This block runs in a leg exerciser's base and carries the post that moves the calf. Datum: screw axis at the block's mid-length; x toward the foot, y across, z up, in mm.

- Rods: 12, at y ±42. Their four bushes are 14 outside, 12 long including a 1 mm flange.
- Nut: body 28 x 30, flange 48 x 10 on its foot side with flats at z ±20, four M5 screws with 5 mm heads on a 38 circle.
- Post plate: lies at z 20, x -24 to 7, y ±32; M5 screws at x -17.5 and 0.5, y ±24.
- Load: 600 N along x at z 57, with 90 N down at x -93.
- Floor at z -23. Rails hang at z 17 over y ±35 to ±51.
- Travel 556 between supports 612 apart.
- At the travel's ends a switch roller stands at x -12 or -8, z -17. It hangs at y -52.6, trips at -54.6, bottoms at -55.4.

Greased, indoors. 300 a year.

Length costs travel: 612 less 556 leaves 56 mm, and the bush flanges take 2. I make the block 48 mm long, which leaves 3 mm at each end.

The bushes want that full length, the nut does not. So the middle is only 31 mm long, and the nut's flange and screw heads, 15 mm together, lie in the 17 mm between two side lugs. The bushes then bear about 37 mm apart: (600 x 57 - 90 x 93) / 37 + 90 / 2 = 743 N on the foot-side pair, or 2.8 MPa in each.

The lugs stop at z 12, 5 mm under the rails; the middle rises to 20 for the post plate. The underside clears the floor by 2 mm.

One cam on the side works both switches. It rises 3.5 mm to y -55 over 9 mm ramps, with a flat from x -12 to -8.

It is 6061-T6 bar, sawn and milled, with nut face and all bores cut in one set-up so that they stay parallel.

CAD program (CadQuery, mm):

```python
"""Carriage."""

import math
import cadquery as cq

SIDES = (-1, 1)  # near, far


def sin(angle):
    return math.sin(math.radians(angle))


def cos(angle):
    return math.cos(math.radians(angle))


GUIDE_Y = 42
NUT_D = 28
NUT_PCD = 38
NUT_SCREWS = [(NUT_PCD / 2 * cos(a), NUT_PCD / 2 * sin(a)) for a in (45, 135, 225, 315)]
CARRIAGE_L, CARRIAGE_W, CARRIAGE_Z, GUIDE_BUSH_D = 48, 110, (-21, 20), 14
CORE_L, CORE_W, LUG_TOP = 31, 64, 12  # the nut's flange lies between the lugs, which pass 5 under the deck rails
CORE_X = (CORE_L - CARRIAGE_L) / 2
CAM_X, CAM_FLAT, CAM_L, CAM_RISE, CAM_ROOT_R = -10, 4, 9, 3.5, 6
POST_FOOT_SCREWS = [(x, y) for x in (-9, 9) for y in (-24, 24)]

CARRIAGE_TAP = 13
NUT_FACE_X = CORE_X + CORE_L / 2


def carriage_outline():
    """Seen from above; the cam on the near side works both end switches."""
    x, y = CARRIAGE_L / 2, CARRIAGE_W / 2
    root = CAM_FLAT / 2 + CAM_L
    cam = [(-root, CAM_RISE - y), (-CAM_FLAT / 2, -y), (CAM_FLAT / 2, -y), (root, CAM_RISE - y)]
    return [(-x, CAM_RISE - y), *[(CAM_X + u, v) for u, v in cam], (x, CAM_RISE - y), (x, y), (-x, y)]


carriage = (
    cq.Workplane("XY", origin=(0, 0, CARRIAGE_Z[0]))
    .polyline(carriage_outline())
    .close()
    .extrude(CARRIAGE_Z[1] - CARRIAGE_Z[0])
    .edges("|Z")
    .filter(lambda e: abs(abs(e.Center().x - CAM_X) - CAM_FLAT / 2 - CAM_L) < 0.01)
    .fillet(CAM_ROOT_R)
)

# lug tops
carriage = carriage.cut(
    cq.Workplane("XY", origin=(0, 0, LUG_TOP))
    .pushPoints([(0, s * (CORE_W + CARRIAGE_W) / 2) for s in SIDES])
    .box(CARRIAGE_L, CARRIAGE_W, CARRIAGE_Z[1], centered=(True, True, False))
)

# room for the nut's flange between the lugs
carriage = carriage.cut(
    cq.Workplane("XY", origin=(NUT_FACE_X, 0, 0))
    .box(CARRIAGE_L, CORE_W, CARRIAGE_W, centered=(False, True, True))
)

# nut and guide bushes
carriage = (
    carriage.copyWorkplane(cq.Workplane("YZ", origin=(CARRIAGE_L / 2, 0, 0)))
    .pushPoints([(0, 0)])
    .hole(NUT_D)
    .pushPoints([(s * GUIDE_Y, 0) for s in SIDES])
    .hole(GUIDE_BUSH_D)
)

# tapped holes for the nut and the post's foot
carriage = (
    carriage.copyWorkplane(cq.Workplane("YZ", origin=(NUT_FACE_X, 0, 0)))
    .pushPoints(NUT_SCREWS)
    .hole(5, CARRIAGE_TAP)
    .copyWorkplane(cq.Workplane("XY", origin=(CORE_X, 0, CARRIAGE_Z[1])))
    .pushPoints(POST_FOOT_SCREWS)
    .hole(5, CARRIAGE_TAP)
)

result = carriage
```
